Please design the first driven gear of a servo. It takes the drive from a brass motor pinion and hands it on, at up to 2,605 rpm, with 0.014 N m at stall. It runs greased on a fixed 1.5 mm steel pin.

Measured along the pin from the seat on which it turns (z 0, mm):

- Motor pinion: 9 teeth, module 0.3, shift +0.55, tip 3.5, root cut deep to 2.16, centre 7.0 away, z −0.8 to 1.2.
- Driven wheel: glass-filled nylon, 41 teeth, module 0.3, tip 12.56, centre 7.6 away on the same side, z 1.5 to 3.0.
- Another gear rests on top of this one at z 3.5 and turns at a different speed.
- Fixed posts stand 6.08 from the axis on both sides.

Pressure angle 20°, reduction from the motor 4.2. The air may be damp. 200,000 a year.

The space between the posts sets the wheel: 38 teeth at module 0.3, 11.65 mm over the tips, which leaves 0.25 mm at each post for swelling in damp air. It is only 1.0 mm thick. The tooth force is small, 0.014 / 5.66 mm = 2.5 N, and the driven wheel passes 0.5 mm above. The tips have less room to swell at the motor pinion, even with its deep root: 7.0 − 5.825 − 1.08 = 0.095 mm, or 1.6% of the wheel's radius. Plain nylon grows by about 0.7% in ordinary room air but by over 2% when soaked, so this mesh has to be tested in damp air.

A 10-tooth pinion, tip 3.8 mm, goes on to z 3.0 and covers the driven wheel's face. A smooth hub, 2.45 mm across, rises another 0.5 mm to carry the gear above, so that gear rubs on a small ring and not on teeth.

Plain nylon runs well against brass, and has no glass fibres to wear the motor pinion. The driven wheel does have them, and they can wear this gear's small pinion, so its wear has to be tested too. The small pinion's roots see an estimated 48 MPa at stall. That is high for damp nylon, so stalls must be short, and it has to be tested.

Wheel, pinion and 1.55 mm bore are injection moulded in one shot, through three pin gates under the wheel.

The model, in FreeCAD:

```python
"""First gear. Lowest on the middle pin: the motor drives its wheel, and its hub carries the third gear"""

import math
import FreeCAD as App
import Part
from FreeCAD import Vector


class Stage:
    def __init__(self, module, pinion, wheel, centres, shift, pinion_tip, wheel_tip, backlash):
        self.module = module
        self.pinion = pinion
        self.wheel = wheel
        self.centres = centres
        self.shift = shift
        self.pinion_tip = pinion_tip
        self.wheel_tip = wheel_tip
        self.backlash = backlash


LEAD_IN = 0.3
RUN = 0.05
GATE_D, GATE_STUB, GATE_DIMPLE_D, GATE_DIMPLE_DEPTH = 0.6, 0.12, 1.6, 0.2  # the stub of a gear's pin gate stays below its face
STAGE_1 = Stage(0.3, 9, 38, 7.0, 0.55, 3.5, 11.65, 0.2)
STAGE_2 = Stage(0.3, 10, 41, 7.6, 0.55, 3.8, 12.56, 0.2)
PRESSURE_ANGLE, TIP_GAP = 20, 0.25  # the gap in modules
GEAR_GAP = 0.5
GEAR_1_FACE = 1.0
GEAR_2_FACE = 1.5
GEAR_1_Z = 24.8
GEAR_2_Z = GEAR_1_Z + GEAR_1_FACE + GEAR_GAP
GEAR_3_Z = GEAR_2_Z + GEAR_2_FACE + GEAR_GAP
GEAR_1_HUB_D = 2.45
GEAR_1_GATE_R = 2.8
PIN_D = 1.5


def polar(radius, angle, z=0.0):
    return Vector(radius * math.cos(angle), radius * math.sin(angle), z)


def teeth(z, stage, pinion):
    """The involute outline of a stage's pinion or wheel at height z, with a tooth on +x. Each root is one arc, tangent to both flanks."""
    module, alpha, both = stage.module, math.radians(PRESSURE_ANGLE), stage.pinion + stage.wheel
    working = math.acos(module * both / 2 * math.cos(alpha) / stage.centres)
    gears = [(stage.pinion, stage.pinion_tip / 2), (stage.wheel, stage.wheel_tip / 2)]
    (count, tip), (mate_count, mate_tip) = gears if pinion else gears[::-1]
    base, mate_base = (module * n / 2 * math.cos(alpha) for n in (count, mate_count))

    def involute(angle):
        return math.tan(angle) - angle

    shifted, spread = 2 * stage.shift * math.tan(alpha), both * (involute(working) - involute(alpha))
    thickness = math.pi / 2 + (shifted - stage.backlash if pinion else spread - shifted)
    half_tooth = thickness / count + involute(alpha)

    def flank(roll, tooth, side):
        angle = 2 * math.pi * tooth / count + side * (half_tooth - involute(math.atan(roll)))
        return polar(base * math.hypot(1, roll), angle, z)

    def root(roll):
        normal = math.pi / count - half_tooth + roll
        return base * (roll + (1 - math.sin(normal)) / math.cos(normal))

    # The flank runs down past the lowest contact, until the root clears the mate's tip
    start = max(stage.centres * math.sin(working) - math.sqrt(mate_tip ** 2 - mate_base ** 2), 0) / base
    while start > 0 and root(start) > stage.centres - mate_tip - TIP_GAP * module:
        start = max(start - 0.002, 0)
    end = math.sqrt((tip / base) ** 2 - 1)
    rolls = [math.sqrt(start ** 2 + (end ** 2 - start ** 2) * (k / 5) ** 1.5) for k in range(6)]

    def spline(points):
        curve = Part.BSplineCurve()
        curve.interpolate(points)
        return curve.toShape()

    edges = []
    for tooth in range(count):
        tip_middle = polar(tip, 2 * math.pi * tooth / count, z)
        root_middle = polar(root(start), 2 * math.pi * (tooth + 0.5) / count, z)
        edges += [
            spline([flank(roll, tooth, -1) for roll in rolls]),
            Part.Arc(flank(end, tooth, -1), tip_middle, flank(end, tooth, 1)).toShape(),
            spline([flank(roll, tooth, 1) for roll in reversed(rolls)]),
            Part.Arc(flank(start, tooth, 1), root_middle, flank(start, tooth + 1, -1)).toShape(),
        ]
    return Part.Face(Part.Wire(edges))


def gate_places(stage, radius, z):
    """Three gates in a ring on a stage's wheel, so spaced that the fronts of the melt meet inside teeth and not in their roots."""
    odd = stage.wheel % 2
    step = 2 * round((stage.wheel / 3 - odd) / 2) + odd
    return [polar(radius, 2 * math.pi * (odd / 2 + k * step) / stage.wheel, z) for k in (-1, 0, 1)]


def gate_dimples(places):
    """The recesses round the stubs of these gates, which go up into the gear."""
    dimple = Part.makeCone(GATE_DIMPLE_D / 2, GATE_DIMPLE_D / 2 - GATE_STUB, GATE_DIMPLE_DEPTH)
    stub = Part.makeCone(GATE_D / 2, GATE_D / 2 + GATE_STUB / 4, GATE_STUB, Vector(0, 0, GATE_DIMPLE_DEPTH - GATE_STUB))
    recess = dimple.cut(stub)
    return [recess.translated(at) for at in places]


GEAR_1_GATES = gate_places(STAGE_1, GEAR_1_GATE_R, 0)


def socket(diameter, depth):
    """A bore up from z = 0, with a lead-in at its mouth."""
    r = diameter / 2
    mouth = Part.makeCone(r + LEAD_IN * 0.7, r, LEAD_IN)
    return mouth.fuse(Part.makeCylinder(r, depth - LEAD_IN, Vector(0, 0, LEAD_IN)))


top = GEAR_3_Z - GEAR_1_Z
wheel = teeth(0, STAGE_1, False).extrude(Vector(0, 0, GEAR_1_FACE))
pinion = teeth(GEAR_1_FACE, STAGE_2, True).extrude(Vector(0, 0, top - GEAR_GAP - GEAR_1_FACE))
hub = Part.makeCylinder(GEAR_1_HUB_D / 2, top)

gear = wheel.multiFuse([pinion, hub]).removeSplitter()
gear = gear.cut(socket(PIN_D + RUN, top))
for dimple in gate_dimples(GEAR_1_GATES):
    gear = gear.cut(dimple)

result = gear.removeSplitter()
Part.show(result)
```
